Background: a flooded thruster motor sits in the middle of a round duct, and this piece holds it there. z runs along the shaft toward the nose.

Requirements:
- Duct: four pockets at 45°, 135°, 225° and 315°, 40.3 from the axis, 8.3 wide, open from z = 6 toward the nose; a radial 2.5 mm screw in each at z = 11.
- Stator: bore 10, from z = −11 to 3, bonded on. A 6 mm post with the lead stands on it, 9.6 off the axis at 0°, and goes in from the tail.
- Two flanged bushes, 7 outside and 5 long, seat at z = 14 and z = −12, in line.
- The rotor bell, 33 across, turns up to z = 4.
- A nose cone, 37 across, sits at z = 14 on two 2.2 mm screws, 12.5 either side of the axis at ±90°. Round each screw it has a 6.6 mm boss, which enters the hub down to z = 12.5 and centres the cone.
- Thrust 40 N, torque up to 0.7 N m, in seawater that must flush the motor.
- 240 a year.

Hub, arms and a thin bearing tube in one piece suit nylon powder printing, and PA12 takes up little water. It is printed with the axis upright, so that the tube comes out round.

The tube is 9.9 mm outside, which leaves a film of epoxy under the stator. Powder printing can miss that by some 0.2 mm, more than the 0.1 mm of play, so a tube that comes out thick is rubbed down to 9.9 mm; if it were left a tight fit, the stator would wipe the epoxy off. Both bushes share one bore of 6.97 mm, reamed in a single pass after printing; two separate seats could end up out of line. The bore is printed at 6.5 mm. Printed at its finished size, it could come out 0.2 mm wide, at 7.17 mm, which would leave the reamer nothing to cut and the bushes loose; from 6.5 mm, such a print still leaves it 0.27 mm.

The four arms are 7.5 mm deep along the flow and 3.5 mm across it, so they block little water. Thrust puts 10 N on each over 21.8 mm and bends it to about 9 MPa; the peak torque adds at most 8. Their feet are 8 mm wide and fill the duct's pockets.

The slot for the stator's post is 6.4 mm wide and open to the hub's rim, so the post goes in with its lead attached. A 6 mm hole opposite flushes the motor. The hub starts at z = 5.5, 1.5 mm clear of the bell.

CAD program (CadQuery, mm):

```python
"""Motor base. Hub with four arms, and the tube that carries the stator outside and both bushes inside."""

import cadquery as cq

TIGHT = 0.03  # a reamed hole is so much smaller than the pin that is pressed into it
HUB_R = 18.5
HUB_WALL = 2.5
HUB_Z = (5.5, 14)
WEB_Z = (8, 11)
ARMS = [45 + 90 * k for k in range(4)]
ARM_T = 3.5
ARM_FOOT = (40.3, 8, 6, 16)
ARM_SCREW_Z = 11
STATOR_Z = (-11, 3)
TUBE_D = 10
TUBE_END = -12
POST_X = 9.6
POST_D = 6
BUSH = (7, 5, 11, 1)
BUSH_SEAT = BUSH[0] - TIGHT  # reamed to this after printing
PRINTED_BORE = BUSH_SEAT - 0.47  # so that a print that comes out wide still leaves the reamer something to cut
NOSE_SCREW_R = 12.5


def turned(profile):
    """The section of a round piece, from points (diameter, z)."""
    return cq.Workplane("XZ").polyline([(d / 2, z) for d, z in profile]).close()


NOSE_SCREWS = [(0, side * NOSE_SCREW_R) for side in (1, -1)]
NOSE_BOSS = (6.6, 12.5)

reach, width, low, high = ARM_FOOT
inner, seat = 2 * (HUB_R - HUB_WALL), TUBE_D - 0.1  # with room for epoxy
body = turned([
    (PRINTED_BORE, TUBE_END), (seat - 0.6, TUBE_END), (seat, TUBE_END + 0.5), (seat, STATOR_Z[1]),
    (12, STATOR_Z[1]), (12, WEB_Z[0]), (inner, WEB_Z[0]), (inner, HUB_Z[0]), (2 * HUB_R, HUB_Z[0]),
    (2 * HUB_R, HUB_Z[1]), (inner, HUB_Z[1]), (inner, WEB_Z[1]), (12, WEB_Z[1]), (12, HUB_Z[1]),
    (PRINTED_BORE, HUB_Z[1]),
]).revolve(360, (0, 0, 0), (0, 1, 0))

arm = (
    cq.Workplane("YZ", origin=(HUB_R - 1.5, 0, ARM_SCREW_Z - 1))
    .slot2D(7.5, ARM_T, 90)
    .extrude(reach - HUB_R)
    .union(cq.Workplane("YZ", origin=(reach - 9, 0, ARM_SCREW_Z)).circle(3).extrude(8))
    .union(cq.Workplane("YZ", origin=(reach - 2.5, 0, (low + high) / 2)).rect(width, high - low).extrude(2.5))
    .faces(">X")
    .workplane(origin=(reach, 0, ARM_SCREW_Z))
    .hole(2, 7.6)
)
for angle in ARMS:
    body = body.union(arm.rotate((0, 0, 0), (0, 0, 1), angle))

nose = cq.Workplane("XY", origin=(0, 0, NOSE_BOSS[1])).pushPoints(NOSE_SCREWS)
body = body.union(nose.circle(NOSE_BOSS[0] / 2 + 0.6).extrude(HUB_Z[0] - NOSE_BOSS[1]))
body = body.cut(nose.circle(1.7 / 2).extrude(-HUB_Z[1]))

top = cq.Workplane("XY", origin=(0, 0, HUB_Z[1]))
body = body.cut(
    top.center(HUB_R, 0)
    .slot2D(2 * (HUB_R - POST_X) + POST_D + 0.4, POST_D + 0.4)  # open to the rim: the stator's post goes in with its lead
    .extrude(STATOR_Z[1] - HUB_Z[1])
)
body = body.cut(
    cq.Workplane("XY", origin=(-POST_X - 1, 0, HUB_Z[1]))
    .circle(POST_D / 2)
    .extrude(STATOR_Z[1] - HUB_Z[1])  # flushes the motor
)

result = body
```
